This part separates the 400 V primary of an isolation transformer from the 30 V secondary wound over it, and the creepage path between the two must be at least 12.6 mm. The primary is 70 × 137 mm outside with 19 mm corner radii and 95 mm long, centred between flanges 107 mm apart, and fillers flush with it close the 6 mm at each end, except where leads pass; the secondary, of heavy copper strip pulled tight, has the same length and position. Expect 140 °C, damp air before the coil is varnished, and a need for 3,000 a year.

Creepage decides both the length and the wall. A surface path from one winding to the other runs out along the inside of the barrier, round its end and back along the outside. With the barrier reaching both flanges, that is 6 + 1.5 + 6 = 13.5 mm, against the 12.6 mm asked for; beside the leads it is to be tested. If it stopped 0.5 mm short at each end, the path would fall to 12.5 mm and fail. So would a 0.5 mm wall at full length.

I wind it from aramid paper directly over the primary and its fillers. The paper follows their outline without a gap, stands 140 °C and takes up varnish. Many turns of paper also leave no single seam through the wall.

The wall is an even 1.5 mm, so the outside is 73 × 140 mm with 20.5 mm corners, and the strip is wound over a smooth curve. The length is 107 mm.

The part in OpenSCAD (millimetres):

```openscad
// Barrier.

$fn = 192;

WINDOW_L = 118;
BOARD = 2;
FORMER_L = WINDOW_L - 1;
EAR_L = 3;
CHEEK_Y = FORMER_L / 2 - EAR_L;
COIL_L = 2 * (CHEEK_Y - BOARD);
OVER_PRIMARY = [70, 137, 19];    // width, height, corner radius
OVER_BARRIER = [73, 140, 20.5];
inside = OVER_PRIMARY;
outside = OVER_BARRIER;
length = COIL_L;

module rectangle_rounded(size) {
    r = size[2];
    offset(r = r)
        square([size[0] - 2 * r, size[1] - 2 * r], center = true);
}

module tube() {
    linear_extrude(height = length, center = true)
        difference() {
            rectangle_rounded(outside);
            rectangle_rounded(inside);
        }
}

tube();
```
